The blower of our exhaust gas cabinet has a square mouth, but the duct above it is round. We need the piece that joins the two.

Take the centre of the mouth's end face as datum. Two side plates, each 4 thick and 128 long, have their inner faces at ±52 along the shaft. Two walls, each 2 thick, have their inner faces at ±52 across it. All four end flush in one plane. On the other side stands a stainless tube, 104 outside and 100 inside, on the same centre. It leads to a rubber sleeve, so the duct puts hardly any load on it.

The gas is at about 80 °C, moist, with residual NOx and traces of acid and ammonia. Normally it is near room pressure; shut in, it may stand an estimated 2 kPa above. The joints must be gas-tight and are never opened. We build 40 a year.

A 104 square opening has to end in a 100 round one, tight for good. A folded square-to-round piece would need shaping and long seams. A flat plate does it with one laser cut, at the price of a step in the flow: the opening shrinks from 10,816 to 7854 mm².

I use 316L, which stands the moist, slightly acid gas and welds to the stainless tube.

- The plate is 120 square. Along the shaft it stands 4 mm proud of the side plates, and across it 6 mm proud of the walls. That gives every seam a ledge for a fillet weld.
- The 100 bore is flush with the inside of the tube. The tube stands on the face, with at least 8 mm of plate round it for its own weld.
- Pressure hardly matters: on the four closed corners, 2962 mm² × 0.002 N/mm² = 6 N. The 3 mm thickness is there for welding to walls of 2 to 4 mm.

The model, in OpenSCAD:

```openscad
// Blower outlet plate.

$fn = 96;

DUCT_BORE = 100;
OUTLET_PLATE_T = 3;
OUTLET_PLATE_W = 120;
r = 3;

// A square centred on the origin, with rounded corners.
module patch(w, r) {
    offset(r = r)
        square(w - 2 * r, center = true);
}

linear_extrude(height = OUTLET_PLATE_T)
    difference() {
        patch(OUTLET_PLATE_W, r);
        circle(d = DUCT_BORE, $fn = 256);
    }
```
